A concealed hinge carries the light steel door of an outdoor cabinet. This is the half that moves with the door.

Measured from the axis of the upright pin:

- The pin is 4 mm across. Allow for up to 0.1 mm of coating on this part.
- The fixed half has two knuckles on the same pin with 27 mm between them; this part turns in that space.
- The door's edge is a flat face parallel to the pin, 3.65 mm to one side of it. It is flat for 8.2 mm forward of the axis.
- 25 N may pull across the pin in any direction.
- Needed: 8,000 a year.

The part has to wrap a pin and lie flat against a face close beside it, so a strip with one curled end does everything. The bore is 4.3 mm, which leaves play after coating. With 1.5 mm sheet the flat's outer side then lies 2.15 + 1.5 = 3.65 mm from the axis, exactly on the door's edge. No offset bend is needed, and the 8 mm tail is welded there.

The curl covers 290 degrees. A pull of 25 N tries to open it with a lever of at most 5.8 mm, which gives 25 x 5.8 / (26 x 1.5² / 6) = 15 MPa in DC01.

The length of 26 mm leaves 0.5 mm at each end between the fixed knuckles. The number needed pays for a progressive die that notches, curls and parts the strip.

The model, in CadQuery:

```python
"""Door leaf."""

import math

import cadquery as cq

KNUCKLE_R, CURL = 2.15, 290
KNUCKLE = 26
DOOR_LEAF_T, DOOR_LEAF_TAIL = 1.5, 8

OUTER_R = KNUCKLE_R + DOOR_LEAF_T


def polar(radius, angle):
    """Point at an angle in degrees, counter-clockwise from +x."""
    a = math.radians(angle)
    return radius * math.cos(a), radius * math.sin(a)


leaf = (
    cq.Workplane("XY")
    .moveTo(-KNUCKLE_R, -DOOR_LEAF_TAIL)
    .lineTo(-KNUCKLE_R, 0)
    .threePointArc(polar(KNUCKLE_R, 180 - CURL / 2), polar(KNUCKLE_R, 180 - CURL))
    .lineTo(*polar(OUTER_R, 180 - CURL))
    .threePointArc(polar(OUTER_R, 180 - CURL / 2), (-OUTER_R, 0))
    .lineTo(-OUTER_R, -DOOR_LEAF_TAIL)
    .close()
    .extrude(KNUCKLE / 2, both=True)
)

result = leaf
```
